The motor coupling of an electric cylinder turns at up to 3,000 rpm behind a 20 x 32 mm window with 5.5 mm corner radii, and this window needs a removable cover that keeps out fingers and coarse dust at 0 to 40 °C, yet lets a fitter reach the coupling when the motor is changed. Round the window the housing has a flat-floored recess, 29.4 x 39.4 mm, 1.5 mm deep, with 2.2 mm corner radii; measured from the window's centre, M2.5 threads are tapped into its floor at (-11.5, -15) and (11.5, 15) mm, and a notch at the middle of the lower short edge admits a blade. Nothing may project from the housing face; the cover bears only handling loads, and 500 are needed a year.

The recess settles most of this part: a flat plate that fills it and leaves nothing proud. I cut it by laser from 1.5 mm 5052-H32 aluminium sheet, which needs no press tool at 500 a year, then drill, countersink and anodise it.

At 29 x 39 mm with 2 mm corners it has 0.2 mm of play all round. It overlaps the window by 4.5 mm at the sides and 3.5 mm at the ends. That stops fingers and coarse dust; without a gasket it is no seal against fine dust.

Two M2.5 countersunk screws hold it, their 5 mm heads flush. Each 90° countersink narrows to a 2.9 mm hole, so it is (5 - 2.9) / 2 = 1.05 mm deep and leaves a 0.45 mm land. In 1 mm sheet it would break through. The holes lie diagonally opposite about the centre, so the cover also fits when turned end for end.

The part in CadQuery (millimetres):

```python
"""Access cover."""

import cadquery as cq

CLEAR = {2.5: 2.9, 3: 3.4, 4: 4.5, 6: 6.6, 12: 12.5}
COVER_W = 29
COVER_H = 39
COVER_T = 1.5
COVER_R = 2
COVER_SCREWS = [(-11.5, -15), (11.5, 15)]
CSK_D = 5  # countersunk M2.5

cover = (
    cq.Workplane("XY")
    .rect(COVER_W, COVER_H)
    .extrude(COVER_T)
    .edges("|Z")
    .fillet(COVER_R)
    .faces(">Z")
    .workplane(origin=(0, 0, COVER_T))
    .pushPoints(COVER_SCREWS)
    .cskHole(CLEAR[2.5], CSK_D, 90)
)

result = cover
```
